Please design the fixed body of a small brushless motor that drives a drone's propeller. Heights are from the mounting face, z = 0, on the motor's axis.

Four M3 screws come up through the mount and reach z = 4. One pair is 16 mm apart, on a line at 50 degrees; the other is 19 mm apart, at 140 degrees. A wound stator, 22 mm across with a 9.5 mm bore, is to sit from z = 7 to 19, and its wires hang down to z = 5.1. The rotating bell's lower rim, 23 to 27.6 mm across, runs at z = 4.4.

Two 3 x 7 x 3 mm ball bearings guide the shaft. Their outer faces belong at z = 0 and z = 21. Three leads leave at 180 degrees in a sleeve 6.4 mm wide, between z = 1.1 and 3.7. Torque peaks at 0.15 N m, thrust is 8.5 N, and cooling air comes from below. We need 60,000 a year.

Bearings and stator must share one axis, so this is a turned part: 6061-T6 from bar, with the vents, lead notch and screw holes milled and tapped afterwards.

The flange is 27 mm across and 4 mm thick. That uses the screws' full reach and stays 0.4 mm under the bell's rim. From it rises a tube of 9.46 mm, which leaves 0.04 mm in the stator's bore for adhesive. An 11 mm step stops the stator at z = 7.

Each bearing presses into a 6.99 mm seat, against a shoulder where the bore narrows to 6 mm. With one at each end, their centres are 18 mm apart, which steadies the propeller above. The wall round the upper seat is 1.2 mm.

Three 5 mm vents at radius 9 let air up to the windings. In the fourth place a notch 7 mm wide passes the lead sleeve. The thinnest wall beside a screw hole is 1.7 mm, at the notch.

CAD program (build123d, mm):

```python
"""Motor base."""

import math
from build123d import *

MOUNT_PITCHES, MOUNT_TURN, MOUNT_M = (16, 19), 50, 3  # standard 16 x 19 M3 cross of 22 mm outrunners
BASE_D, BASE_T = 27, 4
VENT_X, VENT_D, NOTCH_W = 9, 5, 7
TUBE_D, TUBE_STEP_D, TUBE_BORE, TUBE_TOP = 9.5, 11, 6, 21
BEARING_D = 7
BEARING_W = 3
BEARING_SEAT = BEARING_D - 0.01  # N7
STATOR_Z = 7
BOND = 0.04  # play for the adhesive, on the diameter
LEAD_IN = 0.3
MOUNT_HOLES = [(pitch / 2 * math.cos(math.radians(MOUNT_TURN + 90 * k)), pitch / 2 * math.sin(math.radians(MOUNT_TURN + 90 * k)))
               for k, pitch in enumerate(MOUNT_PITCHES * 2)]


def polar(radius, degrees):
    return radius * math.cos(math.radians(degrees)), radius * math.sin(math.radians(degrees))


def turned(profile):
    """A body of revolution about z, from the corners (radius, z) of its half section."""
    with BuildPart() as body:
        with BuildSketch(Plane.XZ):
            Polygon(*profile, align=None)
        revolve(axis=Axis.Z)
    return body.part


r, tube, seat, c = BASE_D / 2, (TUBE_D - BOND) / 2, BEARING_SEAT / 2, LEAD_IN
with BuildPart() as base:
    add(turned([(seat + c, 0), (r - 2 * c, 0), (r, 2 * c), (r, BASE_T), (TUBE_STEP_D / 2, BASE_T), (TUBE_STEP_D / 2, STATOR_Z), (tube, STATOR_Z),
                (tube, TUBE_TOP - c), (tube - c, TUBE_TOP), (seat + c, TUBE_TOP), (seat, TUBE_TOP - c), (seat, TUBE_TOP - BEARING_W),
                (TUBE_BORE / 2, TUBE_TOP - BEARING_W), (TUBE_BORE / 2, BEARING_W), (seat, BEARING_W), (seat, c)]))
    with Locations(*MOUNT_HOLES):
        Hole(MOUNT_M / 2, BASE_T)
    with BuildSketch():
        with Locations(*[polar(VENT_X, 90 * k) for k in (-1, 0, 1)]):
            Circle(VENT_D / 2)
        with Locations((-BASE_D / 2, 0)):  # the leads leave through this notch
            SlotOverall(BASE_D - 2 * VENT_X + VENT_D, NOTCH_W)
    extrude(amount=BASE_T, mode=Mode.SUBTRACT)

result = base.part
```
